Please design the larger half of a compound gear in a greased servo gearbox. It takes 3.0 N·m at a stall and turns at up to 330 rpm.

It is driven at 3.2:1 by a 10-tooth pinion of module 0.4, 20° and +0.4 shift, with its axis 8.42 mm away. The wheel passes its torque to a coarser pinion on its own axis. That pinion has a plain spigot 5.02 mm across to carry the wheel, and the spigot's length will follow yours.

Another gear turns directly above, and one turns under the driving pinion's teeth, with 6.6 mm between the two. To one side, 12.0 mm from the axis, stands a pinion 10 mm across, and it leans toward this wheel by up to 0.28 mm together with the wheel's own lean. None of these may touch. When the gear floats up by 0.3 mm, this wheel's upper face meets a fixed plastic half-ring, 6.7 mm inside and 9.4 mm outside. We need 20,000 a year.

At a pitch radius of 6.4 mm, 3.0 N·m is about 470 N on very small teeth, so the face should be as wide as the room allows. Out of 6.6 mm I take 5.4 and leave 0.6 mm on either side.

The ratio gives 32 teeth. A shift of −0.4 balances the pinion's +0.4 and brings the tips to 13.28 mm. That leaves 12.0 − 5 − 6.64 = 0.36 mm to the neighbouring pinion, more than the 0.28 mm of lean.

The material is 16MnCr5: turned, reamed, hobbed and case-hardened. The 5 mm bore presses on the spigot by 0.02 mm, which centres the wheel, and a laser weld round the spigot's end carries the torque. Both are done before hardening, while the steel is soft. A 0.2 mm chamfer in each mouth leads the spigot in. Both faces stay flat, and the upper one runs against the half-ring when the gear floats up.

The model, in build123d:

```python
"""Third wheel."""

import math
from collections import namedtuple
from build123d import *

Gear = namedtuple("Gear", "module teeth shift")
PRESSURE_ANGLE = 20
THINNING = 0.02  # of the module, off each tooth, for backlash
THIRD_WHEEL = Gear(0.4, 32, -0.4)
Wheel = namedtuple("Wheel", "face bore hub")  # hub: the height of its thrust face
THIRD = Wheel(5.4, 5, 0)
HUB_WALL = 1
EDGE_BREAK = 0.2
UP = (Align.CENTER, Align.CENTER, Align.MIN)


def polar(radius, degrees):
    return radius * math.cos(math.radians(degrees)), radius * math.sin(math.radians(degrees))


def tip_d(gear):
    return gear.module * (gear.teeth + 2 + 2 * gear.shift)


def root_d(gear):
    return gear.module * (gear.teeth - 2.5 + 2 * gear.shift)


def teeth(gear):
    """The section of an involute spur gear, with a tooth on +x."""
    pitch_r, angle = gear.module * gear.teeth / 2, math.radians(PRESSURE_ANGLE)
    base_r, tip_r, root_r = pitch_r * math.cos(angle), tip_d(gear) / 2, root_d(gear) / 2
    thickness = gear.module * (math.pi / 2 + 2 * gear.shift * math.tan(angle) - THINNING)

    def half_angle(r):
        roll = math.acos(min(base_r / r, 1))
        return math.degrees(thickness / (2 * pitch_r) + math.tan(angle) - angle - math.tan(roll) + roll)

    foot_r = root_r + 0.2 * gear.module
    start_r = max(base_r, foot_r)
    radii = [start_r + (tip_r - start_r) * f for f in (0, 0.12, 0.35, 0.65, 1)]
    step = 360 / gear.teeth
    with BuildLine() as tooth:
        for side in (-1, 1):
            Spline(*[polar(r, side * half_angle(r)) for r in radii])
            if start_r > foot_r:
                Line(*[polar(r, side * half_angle(r)) for r in (foot_r, start_r)])
        ThreePointArc(*[polar(tip_r, side * half_angle(tip_r)) for side in (-1, 0, 1)])
        ThreePointArc(polar(foot_r, half_angle(foot_r)), polar(root_r, step / 2), polar(foot_r, step - half_angle(foot_r)))
    return Face(Wire([edge.rotate(Axis.Z, k * step) for k in range(gear.teeth) for edge in tooth.edges()]))


gear = THIRD_WHEEL
sizes = THIRD

height = sizes.hub + sizes.face
with BuildPart() as disc:
    with BuildSketch(Plane.XY.offset(sizes.hub)):
        add(teeth(gear))
    extrude(amount=sizes.face)
    if sizes.hub:
        Cylinder(sizes.bore / 2 + HUB_WALL, sizes.hub, align=UP)
    Cylinder(sizes.bore / 2, height, align=UP, mode=Mode.SUBTRACT)
    chamfer(disc.edges().filter_by(GeomType.CIRCLE).filter_by(lambda e: math.isclose(e.radius, sizes.bore / 2)), EDGE_BREAK)

result = disc.part
```
